This hood covers the mains parts on top of a compressor's motor housing, an earthed barrel of 50 mm radius. Heights are from the motor's axis and lengths from the hood's middle: a capacitor 18 mm wide reaches up to 85 mm and lies between −29 and 9 mm, with a fixing ear out to −39 mm and a 6 mm fuse along one side; a rocker switch at 25 mm snaps into a 19.2 × 13 mm opening on top, under a 21 × 15 mm bezel, and needs 17 mm of depth; and the cord's bush needs a 12 mm hole in the end wall at 62 mm. Two M5 threads in the barrel, at the hood's middle and 35° either side of the top, are there to hold it. From 24.5 mm on, a screw ear for the barrel's end cover stands out on each side, between 32° and 58° from the top. A folding handle limits the height to 100 mm, the hood must stay safe to touch if a wire comes loose, and 20,000 are needed a year.

A loose live wire must trip the earth-leakage breaker ahead of it, not wait for a hand, so the hood is metal and earthed to the barrel through its two screws. Nickel plating keeps those contacts conductive, where paint would insulate them.

The hood is 82 mm long, 45 mm wide and 90 mm high from the motor's axis, which leaves 4 mm over the capacitor. The roof has a level strip 23 mm wide, of which the rounded edges leave 19 mm flat for the switch's 15 mm bezel, then slopes to the eaves. The lower edge follows the barrel, with a narrow lip, and widens on each side into a tab with a 5.5 mm hole.

It is drawn from 0.8 mm DC01 sheet in three stages. One drawn piece has no seams to weld and no gaps over live parts, and at 20,000 a year it carries the tools. Drawing asks for soft steel and large radii: 5 mm on the end edges and 6.5 mm at the eaves. The openings are pierced last, since drawing would pull them out of shape.

The model, in CadQuery:

```python
"""Switch box."""

import math
import cadquery as cq

M5_HOLE = 5.5
SIDES = (-1, 1)
BARREL_R = 50
RIB_ANGLE = 55
BOX_L = 82
BOX_W = 45
BOX_TOP = 90
BOX_EAVES = 82
BOX_ROOF = 23
BOX_EDGE = 5
BOX_T = 0.8
TAB_ANGLE, TAB_TIP, TAB_END, BOX_LIP = RIB_ANGLE, 35, 25, 1.5
SWITCH_X = 25
SWITCH_CUT = (19.2, 13)
BUSH_Z = 62
BUSH_HOLE = 12


def box_form(inset):
    """The drawn hood, standing on the barrel's curve, as a solid; inset 0 is its outside, BOX_T its inside."""
    half, roof, lean = BOX_W / 2 - inset, BOX_ROOF / 2, math.atan2(BOX_TOP - BOX_EAVES, (BOX_W - BOX_ROOF) / 2)
    gable = [(half, 30), (half, BOX_EAVES - inset * math.tan(math.pi / 4 - lean / 2)), (roof - inset * math.tan(lean / 2), BOX_TOP - inset)]
    barrel_r = BARREL_R + BOX_T - inset

    def on_barrel(point):
        return abs(math.hypot(point.y, point.z) - barrel_r) < 0.01

    hood = (
        cq.Workplane("YZ")
        .polyline(gable + [(-y, z) for y, z in gable[::-1]])
        .close()
        .extrude(BOX_L / 2 - inset, both=True)
        .edges("|X")
        .filter(lambda e: e.Center().z > BARREL_R)
        .fillet(6.5 - inset)
        .edges()
        .filter(lambda e: abs(e.Center().x) > 1 and e.Center().z > 31)
        .fillet(BOX_EDGE - inset)
    )
    barrel = cq.Workplane("YZ").circle(barrel_r).extrude(1.5 * BOX_L, both=True)
    # the seam where the hood meets the barrel
    return (
        hood.union(barrel)
        .edges()
        .filter(lambda e: abs(e.Center().x) < BOX_L / 2 + 1 and e.Center().z > 30)
        .filter(lambda e: on_barrel(e.startPoint()) and on_barrel(e.endPoint()))
        .fillet(1.2 + inset)
    )


lip_x, lip_y = BOX_L / 2 + BOX_LIP, BOX_W / 2 + BOX_LIP
tab = (
    cq.Workplane("XY")
    .polyline([(TAB_END, 0), (TAB_END, lip_y + 3), (0, TAB_TIP), (4 - lip_x, lip_y - 1), (4 - lip_x, 0)])  # the tab ends beside the cover's ear
    .close()
    .extrude(BOX_TOP + 1)
    .edges("|Z")
    .filter(lambda e: e.Center().y > lip_y + 2)
    .fillet(3)
)
trim = (
    cq.Workplane("XY")
    .rect(2 * lip_x, 2 * lip_y)
    .extrude(BOX_TOP + 1)
    .edges("|Z")
    .fillet(BOX_EDGE + BOX_LIP)
    .union(tab)
    .union(tab.mirror("XZ"))
)

part = box_form(0).cut(box_form(BOX_T)).intersect(trim)
part = part.cut(cq.Workplane("XY", origin=(SWITCH_X, 0, BOX_TOP)).box(*SWITCH_CUT, 4))
part = part.cut(cq.Workplane("YZ", origin=(BOX_L / 2, 0, BUSH_Z)).circle(BUSH_HOLE / 2).extrude(2, both=True))
for side in SIDES:
    screw_hole = (
        cq.Workplane("XY", origin=(0, 0, BARREL_R))
        .circle(M5_HOLE / 2)
        .extrude(2, both=True)
        .rotate((0, 0, 0), (1, 0, 0), side * (TAB_ANGLE - 90))
    )
    part = part.cut(screw_hole)

result = part
```
